A flexible track has a jointed spine, and this is its repeating link. We need 12 a year.

Datum is the link's middle; x forward, y left, z up. At each end an acetal knuckle, 69.2 mm wide and 49.2 mm high, reaches into the link and bends up to 12° either way. In front it turns on a 10 mm pin along y at x = 99.7, behind on one along z at x = -99.7. The pins sit tight in the link. The knuckle reaches 35 mm past the pin and must stop against the link at full bend. From about 5 mm past the pin, the two faces that swing toward the walls taper by 12° each, so that one lies flat on its wall at the stop.

Chain guides lie on flat seats at z = ±30, each with M5 screws at x = ±40.2. These reach a spring seat inside. The rear seat gets four more M5 screws at y = ±22, hidden under the guides. Two 20 mm bars, 20.04 mm where they sit in the link, may be pressed through along y at x = ±24.

At a stop the joint carries 135 N·m. Mud and water get in.

The knuckles need a straight room through the link, and the guides need two flat seats outside. An 80 × 60 × 5 mm box in 6061-T6 gives both, and its inner walls are the knuckles' stops.

Each end keeps only the pair of walls that holds its pin. The side walls run on as lugs in front, the top and bottom walls behind. The other pair is notched back, and the lugs taper to a 14 mm radius, so that the next link can swing.

The rear stop is the worse one. At full bend the knuckle's end corner swings in to 28.3 mm from the pin, and the side walls start at 27 mm. It bears on that 1.3 mm strip and on the notch's rounded corners, about 27 mm from the pin: 135 / 0.027 = 5.0 kN. On two 4.9 mm lugs and a 10 mm pin that is 51 MPa. Strip and corners make about 105 mm², so the acetal bears 48 MPa on average; it yields at about 65 MPa, which leaves little to spare.

Pin holes are reamed in line through both walls to 9.97 mm for a press fit. The four extra seat screws are countersunk, so the guides lie flat over them. The 20 mm holes are in every link, which keeps all six alike.

The model, in CadQuery:

```python
"""Spine link."""

import math
import cadquery as cq

BOTH = (-1, 1)
CLEAR = {3: 3.4, 4: 4.5, 5: 5.5, 6: 6.6, 8: 9, 10: 11}  # ISO 273 medium
LEAD_IN, SUNK_BELOW = 0.5, 0.3
SLAT_PITCH = 38.1
PULLEY_TEETH = 9
SHOES = 65
LINK = (SHOES - PULLEY_TEETH) * SLAT_PITCH / 10
LINK_TUBE, KNUCKLE_L, PIN_OFFSET, SPINE_PIN, LUG_R, LUG_BACK = (80, 60, 5), 84, 7, 10, 14, 34
SPRING, SPRING_SQUEEZE, SEAT_T, SEAT_SCREWS_Y = (52, 34, 20), 0.5, 10, (-22, 22)
PIN_GRIP = 0.03
OUTRIGGER_D = 20
OUTRIGGERS_X = (-24, 24)

PIN_X, LINK_CUT = LINK / 2 - PIN_OFFSET, LINK / 2 - LUG_BACK
LINK_W, LINK_H, LINK_WALL = LINK_TUBE
SEAT_X = (LINK - KNUCKLE_L - SEAT_T) / 2 + SPRING_SQUEEZE - SPRING[2]
GUIDE_SCREWS_X = (-SEAT_X, SEAT_X)


def link_outline(width, lug):
    """A link seen along one pin: it tapers to that pin's lugs at one end (lug is 1 or -1), and is notched between the other pin's lugs."""
    half, reach, far = width / 2 + 1, PIN_X - LINK_CUT, LINK / 2 + LUG_R
    lean = math.atan2(half, -reach) - math.acos(LUG_R / math.hypot(reach, half))
    x, y = PIN_X + LUG_R * math.cos(lean), LUG_R * math.sin(lean)
    notch = (
        cq.Workplane("XY")
        .box(80, width - 2 * LINK_WALL + 0.2, 2 * LINK_W)
        .edges("|Z")
        .fillet(10.5)
        .translate((-lug * (LINK_CUT + 40), 0, 0))
    )
    return (
        cq.Workplane("XY")
        .moveTo(lug * x, y)
        .lineTo(lug * (PIN_X - reach), half)
        .lineTo(-lug * far, half)
        .lineTo(-lug * far, -half)
        .lineTo(lug * (PIN_X - reach), -half)
        .lineTo(lug * x, -y)
        .threePointArc((lug * (PIN_X + LUG_R), 0), (lug * x, y))
        .close()
        .extrude(LINK_W, both=True)
        .cut(notch)
    )


# box section with lugs: in front for the pitch pin, behind for the yaw pin
piece = (
    cq.Workplane("XY")
    .box(2 * (PIN_X + LUG_R + 1), LINK_W, LINK_H)
    .cut(cq.Workplane("XY").box(2 * LINK, LINK_W - 2 * LINK_WALL, LINK_H - 2 * LINK_WALL))
    .intersect(link_outline(LINK_H, 1).rotate((0, 0, 0), (1, 0, 0), 90))
    .intersect(link_outline(LINK_W, -1))
)

# reamed holes for the pins and the outriggers
left = cq.Workplane("ZX", origin=(0, LINK_W / 2, 0))
top = cq.Workplane("XY", origin=(0, 0, LINK_H / 2))
pin_d = SPINE_PIN - PIN_GRIP
piece = (
    piece.copyWorkplane(left)
    .pushPoints([(0, PIN_X)])
    .cskHole(pin_d, pin_d + 2 * LEAD_IN, 90)
    .copyWorkplane(left)
    .pushPoints([(0, x) for x in OUTRIGGERS_X])
    .cskHole(OUTRIGGER_D, OUTRIGGER_D + 2 * LEAD_IN, 90)
    .copyWorkplane(top)
    .pushPoints([(-PIN_X, 0)])
    .cskHole(pin_d, pin_d + 2 * LEAD_IN, 90)
)

# ISO 10642 screws, whose heads lie just below the face
mouth = 2.24 * 5 + 2 * SUNK_BELOW
for side in BOTH:
    face = cq.Workplane(cq.Plane((0, 0, side * LINK_H / 2), (1, 0, 0), (0, 0, side)))
    piece = (
        piece.copyWorkplane(face)
        .pushPoints([(-SEAT_X, y) for y in SEAT_SCREWS_Y])
        .cskHole(CLEAR[5], mouth, 90, LINK_WALL)  # for the yaw spring's seat
        .copyWorkplane(face)
        .pushPoints([(x, 0) for x in GUIDE_SCREWS_X])
        .hole(CLEAR[5], LINK_WALL)
    )

result = piece
```
